Background: a hollow box beam on a rover's flank is bolted to the flange of a hollow axle. This part sits inside the beam and lets the screws pull it tight. Depths run outward from the inside face of the beam's inner wall.

Requirements
- Beam: 60 mm high, walls 2 mm thick, outer wall's outside face at 28 mm. The outer wall has a 48 mm hole, which should end up covered.
- Axle flange, behind the inner wall: six M4 threads, 7 mm deep, on a 40 mm circle. The inner wall has matching holes.
- Two 8 mm cables pass through the centre side by side, 17 mm wide in all.
- The joint carries 48 N m of torque about the axle. The thin outer wall must not be squeezed.
- Quantity: four a year.

Tightening screws across a hollow beam would crush it. The hub therefore reaches right through the beam and presses only on the inner wall, which is backed by the axle's flange. Six M4 screws at about 3.5 kN each, with a friction of 0.15 at a 20 mm radius, hold 63 N m against the 48 asked.

It is turned from 6061 bar. The body is 47.9 mm across and slips through the 48 mm hole. A 58 mm rim, 4 mm thick, covers that hole and stays within the 60 mm beam. The rim's underside is at 28.2 mm, so it stands 0.2 mm clear of the outer wall and cannot squeeze it.

The 20 mm bore passes both cables, and its mouth opens to 24 mm so that they bend over a slope and not an edge. Six 4.5 mm holes run the full 32.2 mm.

The model, in build123d:

```python
"""Rocker hub. z = 0 lies on the rocker's inner wall; the rim covers the hole in the outer one."""

from math import cos, radians, sin
from build123d import *

CLEAR = {2: 2.4, 2.5: 2.9, 3: 3.4, 4: 4.5, 5: 5.5, 6: 6.6}
LEAD_IN = 0.4
ROCKER_W = 30
ROCKER_WALL = 2
STUB_BORE = 20
STUB_PCD = 40
HUB_D, HUB_T, HUB_SPIGOT_D = 58, 4, 48
X, Y, Z = Vector(1, 0, 0), Vector(0, 1, 0), Vector(0, 0, 1)
DOWN = (Align.CENTER, Align.CENTER, Align.MAX)


def at(x=0.0, y=0.0, z=0.0, up=Z, along=None):
    """A place whose own z points `up`, and whose own x lies `along`."""
    return Location(Plane((x, y, z), x_dir=along or (Y if abs(up.X) > 0.9 else X), z_dir=up))


def polar(r, angle):
    return r * cos(radians(angle)), r * sin(radians(angle))


def ring_of(pcd, count, z=0.0, up=Z, start=0.0):
    return [at(*polar(pcd / 2, start + 360 * k / count), z, up) for k in range(count)]


def drill(places, d, depth):
    with Locations(*places):
        Cylinder(d / 2, depth, align=DOWN, mode=Mode.SUBTRACT)


def half_section(*corners, lead_in=LEAD_IN):
    """The half section of a round piece through (diameter, z) corners, counter-clockwise; its square outer corners get a lead-in."""
    points, outline = [Vector(d / 2, z) for d, z in corners], []
    for before, p, after in zip(points[-1:] + points, points, points[1:] + points[:1]):
        a, b = p - before, after - p
        if lead_in and p.X > 0 and a.normalized().cross(b.normalized()).Z > 0.99 and min(a.length, b.length) > 2.2 * lead_in:
            outline += [p - a.normalized() * lead_in, p + b.normalized() * lead_in]
        else:
            outline.append(p)
    with BuildSketch(Plane.XZ) as section:
        Polygon(*outline, align=None)
    return section.sketch


rim, spigot = ROCKER_W - ROCKER_WALL + 0.2, HUB_SPIGOT_D - 0.1
with BuildPart() as hub:
    revolve(half_section((STUB_BORE, 0), (spigot, 0), (spigot, rim), (HUB_D, rim), (HUB_D, rim + HUB_T), (STUB_BORE + 4, rim + HUB_T), (STUB_BORE, rim + HUB_T - 2)), Axis.Z)
    drill(ring_of(STUB_PCD, 6, rim + HUB_T), CLEAR[4], rim + HUB_T)

result = hub.part
```
